Job: keep the sonar and laser electronics of a pool cleaner dry, behind the window in its front panel, down to 3 m of chlorinated water.

Datum: x from the middle, y to the rear, z up.
- Window: polycarbonate, 128 × 34 with round ends, centred on x 0, z 114, rear face at y −42.5. A tongue, 123.2 × 29.2 outside, stands 1.2 out of that face. The joint is never opened.
- Circuit board: 112 × 24 × 1.6, rear face at y −30, held by 2.9 mm screws at x −52 and 9, z 114.
- Front panel: two bosses at x ±73, z 114, with rear faces at y −35, cored for 2.9 mm screws.
- Cable: 5 mm, leaving to the rear at x −14, z 114.
- A bulkhead stands at y −14. Only the cable's exit may pass it, through an opening 52 wide.

We build 20,000 a year.

The window is polycarbonate and the joint is permanent, so the pod is polycarbonate too and is welded to it. It is one injection-moulded cup, 22.5 mm deep, with 2 mm walls and 1° of draft. Its rim fits round the window's tongue with 0.1 mm to spare, which centres the two for welding.

At 3 m the flat back sees 0.029 MPa over a width of 28.7 mm: 0.75 × 0.029 × 28.7² / 2² = 4.5 MPa, so it needs no ribs.

Two posts, 8 mm high, carry the board at y −30. Two 2.5 mm ears lie behind the panel's bosses and are screwed on from the rear; their holes are outside the dry space.

The cable leaves through a spout 8 mm long with a 5.4 mm bore, in which it is potted. The back stops at y −20, and only the spout reaches past the bulkhead.

The model, in build123d:

```python
"""Sensor pod. The dry cup behind the window, with a spout in which its cable is potted"""

import math
from build123d import *

WALL = 2.5
DRAFT = 1.0  # degrees, on walls
FINE = 0.6  # degrees, on ribs, bosses and bores
SIDES = (1, -1)
SMALL = (2.3, 3.2, 6.0)  # 2.9 mm
PANEL_Y = -47
WINDOW_Z, WINDOW_W, WINDOW_H = 114, 121, 27
POD_Y, POD_EAR_X, POD_EAR_Y = -20, 73, -35  # back of the sensor pod, and its ears
SENSOR_BOARD_Y = -30
SENSOR_HOLES = (-52, 9)
POD_SPOUT_X = -14


def tan(degrees):
    return math.tan(math.radians(degrees))


def oblong(u0, u1, v0, v1, r=0.0):
    return [(u0, v0, r), (u1, v0, r), (u1, v1, r), (u0, v1, r)]


def outline(corners, inset=0.0):
    """A closed wire through corners (u, v) or (u, v, radius), moved inward by inset."""
    if sum(a[0] * b[1] - a[1] * b[0] for a, b in zip(corners, [*corners[1:], corners[0]])) < 0:
        corners = corners[::-1]
    arcs = []
    for a, p, b in zip([corners[-1], *corners], corners, [*corners[1:], corners[0]]):
        u, v = Vector(p[0] - a[0], p[1] - a[1]).normalized(), Vector(b[0] - p[0], b[1] - p[1]).normalized()
        turn = math.atan2(u.cross(v).Z, u.dot(v))
        inward = Vector(-(u + v).Y, (u + v).X).normalized() / math.cos(turn / 2)
        corner = Vector(p[0], p[1]) + inward * inset
        r = max(p[2] - math.copysign(1, turn) * inset, 0.3) if len(p) > 2 and p[2] else 0
        reach = r * abs(math.tan(turn / 2))
        arcs.append((corner - u * reach, corner + inward * math.copysign(r, turn) * (1 - math.cos(turn / 2)), corner + v * reach))
    edges = []
    for arc, following in zip(arcs, [*arcs[1:], arcs[0]]):
        if (arc[0] - arc[2]).length > 1e-6:
            edges.append(Edge.make_three_point_arc(*arc))
        edges.append(Edge.make_line(arc[2], following[0]))
    return Wire(edges)


def prism(corners, start, end, draft=0.0, inset=0.0, on=Plane.XY):
    """The outline drawn from height start to end above a plane, narrowing on its way by the draft."""
    first = Pos(0, 0, start) * outline(corners, inset)
    if not draft:
        return on * Solid.extrude(Face(first), (0, 0, end - start))
    return on * Solid.make_loft([first, Pos(0, 0, end) * outline(corners, inset + abs(end - start) * tan(draft))], ruled=True)


def peg(d, start, end, at=(0, 0), draft=FINE, on=Plane.XY):
    """A boss or core pin of diameter d at height start, narrowing towards end by the draft."""
    base, length = Plane((*at, start), x_dir=(1, 0, 0), z_dir=(0, 0, end - start)), abs(end - start)
    return on * (Solid.make_cone(d / 2, d / 2 - length * tan(draft), length, base) if draft else Solid.make_cylinder(d / 2, length, base))


FRONT = Plane((0, 0, 0), x_dir=(1, 0, 0), z_dir=(0, -1, 0))  # u = x, v = z, heights run forward


def pilot(screw, mouth, floor, at=(0, 0), on=Plane.XY):
    """The cored hole for a thread-forming screw."""
    return peg(screw[0] + 0.12, mouth, floor, at, on=on)


def stadium(grow=0.0):
    """The outline of the sensor window, as x and z."""
    return oblong(-WINDOW_W / 2 - grow, WINDOW_W / 2 + grow, WINDOW_Z - WINDOW_H / 2 - grow, WINDOW_Z + WINDOW_H / 2 + grow, WINDOW_H / 2 + grow - 0.5)


POD_FACE = -PANEL_Y - WALL - 2  # where the pod is welded to the window, ahead of y = 0


def pod_body(inset=0.0, start=POD_FACE):
    return prism(stadium(3.2), start, -POD_Y + inset, DRAFT, inset, on=FRONT)


with BuildPart() as pod:
    add(pod_body())
    for s in SIDES:
        add(prism(oblong(s * 59, s * (POD_EAR_X + 5), WINDOW_Z - 5, WINDOW_Z + 5, 4), -POD_EAR_Y, -POD_EAR_Y - WALL, on=FRONT))
    add(peg(9.5, -POD_Y + 1, -POD_Y - 8, (POD_SPOUT_X, WINDOW_Z), on=FRONT))
    add(pod_body(2), mode=Mode.SUBTRACT)
    add([peg(SMALL[2] - 0.5, -POD_Y + 1, -SENSOR_BOARD_Y, (x, WINDOW_Z), on=FRONT) for x in SENSOR_HOLES])
    add([pilot(SMALL, -SENSOR_BOARD_Y, -POD_Y + 1.3, (x, WINDOW_Z), FRONT) for x in SENSOR_HOLES] + [peg(5.4, -POD_Y + 2, -POD_Y - 8, (POD_SPOUT_X, WINDOW_Z), on=FRONT)], mode=Mode.SUBTRACT)
    add([peg(SMALL[1], -POD_EAR_Y, -POD_EAR_Y - WALL, (s * POD_EAR_X, WINDOW_Z), 0, FRONT) for s in SIDES], mode=Mode.SUBTRACT)

result = pod.part
```
